Design the lower half of a robot's removable container for dust and water; with the upper half, whose roof is at 69.5 mm, it must hold 350 ml of each, 0.6 kg in all. X is forward from the robot's axis, and heights are from the floor.

- The halves meet at 51 mm, and the joint must hold water.
- The container slides in from the rear on runners at 16.5 mm, between walls at Y −89 and 63 and up to X −38. Behind X −92 it may widen to a radius of 160 mm and reach down to 6 mm.
- Dusty air enters ahead through 74 × 18 mm, centred at height 33, and leaves at the left through filters at Y 45 to 57 to a blower inlet at X −59.5, height 46.
- A pump, 15 mm square, stands upright at (−129, −54) and must stay dry. Its 4 mm hose comes down at (−129, −38.5).
- A mop plate hangs below on two 8.6 mm pegs at (−117, ±72), 3 mm high, with 6 × 2 mm magnets.

Suction is 8,500 Pa. Yearly: 60,000.

Water takes the rear crescent, where the container may go low; the dust chamber stands in its middle and reaches forward over the runners. ABS moulds this in one piece with 2 mm walls and welds well. One slide forms the dust inlet.

The chamber is 66 × 146 mm inside. Its floor lies on the runners, and drops to 8 mm at the back. Full suction on the floor's 52 mm span gives 0.5 × 0.0085 × (52 / 2)² = 2.9 MPa, which is little for ABS.

A walled well, 16 × 27 mm, keeps the pump out of the water. Ribs hold the pump off the floor, and a 2 mm hole drains any leak. A moulded spigot takes the hose's end, and its 1.4 mm bore leads the water through the floor.

Round the water, a tongue 0.9 mm wide and 1 mm high carries an energy director for ultrasonic welding. Two sockets of 9 mm take the plate's pegs, with magnet seats above.

The part in CadQuery (millimetres):

```python
"""Tank base."""

import math
import cadquery as cq

RIGHT, LEFT = -1, 1
SIDES = (RIGHT, LEFT)
WALL = 2
DRAFT = 0.6  # degrees, on every moulded wall

TANK_X, TANK_Z, TANK_SEAM_Z, TANK_R, TANK_SOLE_Y, TANK_RISE = -92.3, (6, 69.5), 51, 159.8, 106, 13  # the sole's corners rise at so many degrees
WELD_STEP = (0.9, 1)
DIRECTOR = (0.6, 0.4)
BIN_X, BIN_Y, BIN_Z = (-111, -41), (-88, 62), 16.5
INLET_W = 74
INLET_Z = (24, 42)
FILTER_X = (-108.2, -48)
FILTER_Y = (45, 48, 57)
PUMP_AT = (-129, -54)
PUMP_Z = 11
PUMP_ROOM = (-137, -121, -62, -35)
HOSE_BEND = 6
NOZZLE_Y = 3.5
DRIP_AT = (PUMP_AT[0], PUMP_AT[1] + NOZZLE_Y + 2 * HOSE_BEND)
SPIGOT_D = 3
SPIGOT_BORE = 1.4
SPIGOT_L = 5.5
DRAIN_AT = (PUMP_AT[0], -43.5)
MOP_PEGS, MOP_PEG_D, MOP_PEG_Z, MAGNET = [(-117, side * 72) for side in SIDES], 8.6, TANK_Z[0] + 3, (6, 2)
BLOWER_X = -59.5
BLOWER_Z = 46
BLOWER_INLET_D = 23


def prism(x0, x1, y0, y1, z0, z1, r=0, draft=DRAFT):
    """A rectangle at z0, extruded to z1. It narrows on its way by the draft, or widens if that is negative."""
    if draft < 0:  # drawn from its wide end
        grow = abs(z1 - z0) * math.tan(math.radians(-draft))
        return prism(x0 - grow, x1 + grow, y0 - grow, y1 + grow, z1, z0, r + grow if r else 0, -draft)
    outline = cq.Sketch().rect(x1 - x0, y1 - y0)
    if r:
        outline = outline.vertices().fillet(r)
    plane = cq.Plane(origin=((x0 + x1) / 2, (y0 + y1) / 2, z0), xDir=(1, 0, 0), normal=(0, 0, z1 - z0))
    return cq.Workplane(plane).placeSketch(outline).extrude(abs(z1 - z0), taper=draft)


def turned(*profile, at=(0, 0)):
    """A profile of (radius, height) revolved about Z."""
    return cq.Workplane("XZ").polyline(profile).close().revolve(360, (0, 0, 0), (0, 1, 0)).translate((at[0], at[1], 0))


def tank_wings(inset, z):
    """The rear crescent from the seam to z, or with an inset the room in it."""
    r, seam = TANK_R - inset, TANK_SEAM_Z
    solid = turned((0, seam), (r, seam), (r - 0.4, 24), (r - 1.2, 11), (r - 2.4, z), (0, z))
    solid = solid.intersect(prism(-175, TANK_X - inset, -175, 175, seam, z))
    # the corners rise toward the chassis
    y, rise = TANK_SOLE_Y - inset / 9, 40 * math.tan(math.radians(TANK_RISE))
    corner = (
        cq.Workplane("YZ", origin=(-170, 0, 0))
        .polyline([(y, z - 1), (y, z), (y + 40, z + rise), (y + 40, z - 1)])
        .close()
        .extrude(90)
    )
    return solid.cut(corner).cut(corner.mirror("XZ"))


def bin_block(inset, z0, z1, draft=DRAFT):
    return prism(BIN_X[0] + inset, BIN_X[1] - inset, BIN_Y[0] + inset, BIN_Y[1] - inset, z0, z1, max(3 - inset, 1), draft)


def pump_block(grow, z0, z1, draft=DRAFT):
    x0, x1, y0, y1 = PUMP_ROOM
    return prism(x0 - grow, x1 + grow, y0 - grow, y1 + grow, z0, z1, 1 + grow, draft)


def water_block(grow, z0, z1, draft=0):
    """The water's room at the seam, grown into its walls."""
    r = TANK_R - WALL + grow
    return (
        turned((0, z0), (r, z0), (r - (z1 - z0) * math.tan(math.radians(draft)), z1), (0, z1))
        .intersect(prism(-175, TANK_X - WALL + grow, -175, 175, z0, z1, 0, draft))
        .cut(bin_block(grow, z0, z1, -draft))
        .cut(pump_block(WALL - grow, z0, z1, -draft))
    )


def bin_inlet():
    return (
        cq.Workplane("YZ", origin=(BIN_X[1] - 3, 0, sum(INLET_Z) / 2))
        .rect(INLET_W, INLET_Z[1] - INLET_Z[0])
        .extrude(4)
        .edges("|X")
        .fillet(3)
    )


def bin_outlet():
    """Widest at the seam, so that each half forms its share."""
    half, (low, high) = BLOWER_INLET_D / 2 - 1, (BLOWER_Z - 10, BLOWER_Z + 10)
    seam = TANK_SEAM_Z
    return (
        cq.Workplane("XZ", origin=(BLOWER_X, BIN_Y[1] + 1, 0))
        .polyline([(-half + 0.3, low), (half - 0.3, low), (half, seam), (half - 0.2, high), (-half + 0.2, high), (-half, seam)])
        .close()
        .extrude(4)
        .edges("|Y").edges("<Z").fillet(7)
        .edges("|Y").edges(">Z").fillet(4)
    )


sole, floor, seam, (x, y) = TANK_Z[0], TANK_Z[0] + WALL, TANK_SEAM_Z, PUMP_AT


def rib(x0, x1, y0, y1, top):
    """A rib from its top down into the floor."""
    return prism(x0, x1, y0, y1, top, floor - 1, draft=-DRAFT)


def filter_guides():
    """Ribs that hold the filters off the outlet wall and close round their front edge."""
    y = BIN_Y[1] - 1
    guides = [rib(FILTER_X[1], FILTER_X[1] + 1.4, FILTER_Y[0] - 1.5, y, seam)]
    for x in (FILTER_X[0] + 0.2, FILTER_X[1] - 0.8):
        for y0, y1 in ((FILTER_Y[2] + 0.4, y), (FILTER_Y[0] - 1.4, FILTER_Y[0] - 0.1)):
            guides.append(rib(x - 1.7, x + 1.7, y0, y1, seam))
    return guides


water_room = tank_wings(WALL, floor).cut(bin_block(0, seam, sole, -DRAFT)).cut(pump_block(WALL, seam, sole, -DRAFT))
bin_room = bin_block(WALL, seam, floor).cut(prism(TANK_X - WALL - 0.4, 0, -170, 170, BIN_Z + WALL, 0, draft=-DRAFT))
base = (
    tank_wings(0, sole)
    .union(bin_block(0, seam, BIN_Z))
    .cut(water_room)
    .cut(pump_block(0, seam, floor))
    .cut(bin_room)
)

(width, height), tongue = DIRECTOR, WELD_STEP[0]
tongue_top = seam + WELD_STEP[1] - width * height / 2 / tongue
base = base.union(water_block(tongue, seam, tongue_top).cut(water_block(0, seam, tongue_top)))  # tongue

below_bin = prism(TANK_X - 2, 0, -170, 170, 0, BIN_Z + 1, draft=0)
for guide in filter_guides():
    base = base.union(guide.cut(below_bin))
base = base.union(rib(FILTER_X[0] - 1, TANK_X - 1.5, FILTER_Y[0] + 2, FILTER_Y[0] + 4, BIN_Z + WALL))

post_r, post_z = (MOP_PEG_D + 3.4) / 2, MOP_PEG_Z + MAGNET[1] + 1.5
post_foot = post_r + (post_z - sole - 1) * math.tan(math.radians(DRAFT))
for at in MOP_PEGS:
    base = base.union(turned((0, sole + 1), (post_foot, sole + 1), (post_r, post_z), (0, post_z), at=at))

spigot_r, spigot_z = SPIGOT_D / 2, floor + SPIGOT_L
base = base.union(
    turned((0, floor - 1), (spigot_r, floor - 1), (spigot_r, spigot_z - 0.3), (spigot_r - 0.3, spigot_z), (0, spigot_z), at=DRIP_AT)
)

for side in SIDES:  # ribs hold the pump off the floor of its drained well
    for rib_x, rib_y, length, top in ((x + side * 7, y, 3.2, PUMP_Z + 17), (x + side * 6.5, y + 8.5, 4.2, PUMP_Z + 28)):
        base = base.union(rib(rib_x - length / 2, rib_x + length / 2, rib_y - 0.7, rib_y + 0.7, top))

base = base.cut(bin_inlet()).cut(bin_outlet())

# Sockets for the mop's pegs, with a lead-in at the mouth and a magnet's seat above
socket_r, seat_r, seat_z = (MOP_PEG_D + 0.4) / 2, (MAGNET[0] + 0.2) / 2, MOP_PEG_Z + MAGNET[1]
for at in MOP_PEGS:
    base = base.cut(
        turned(
            (0, sole), (socket_r + 0.3, sole), (socket_r, sole + 0.3), (socket_r, MOP_PEG_Z),
            (seat_r, MOP_PEG_Z), (seat_r, seat_z), (0, seat_z), at=at,
        )
    )

base = base.cut(cq.Workplane("XY", origin=(DRIP_AT[0], DRIP_AT[1], sole)).circle(SPIGOT_BORE / 2).extrude(WALL + SPIGOT_L))
base = base.cut(cq.Workplane("XY", origin=(DRAIN_AT[0], DRAIN_AT[1], sole)).circle(1).extrude(WALL))

# Energy directors stand on the tongue all round the water, and on the dust walls ahead of it. They are drawn as moulded: the top lands on them
# 0.3 above its place, and their melt fills the gap beside them
base = base.union(
    water_block((tongue + width) / 2, tongue_top, tongue_top + height, 30)
    .cut(water_block((tongue - width) / 2, tongue_top, tongue_top + height, -30))
)

ahead = prism(TANK_X - WALL + tongue, 0, -170, 170, 0, 90, draft=0).cut(bin_outlet())
foot = seam - width * height / 2 / WALL
base = base.cut(bin_block(-0.1, foot, seam, 0).cut(bin_block(WALL + 0.1, foot, seam, 0)).intersect(ahead))
base = base.union(
    bin_block((WALL - width) / 2, foot, foot + height, 30)
    .cut(bin_block((WALL + width) / 2, foot, foot + height, -30))
    .intersect(ahead)
)

result = base
```
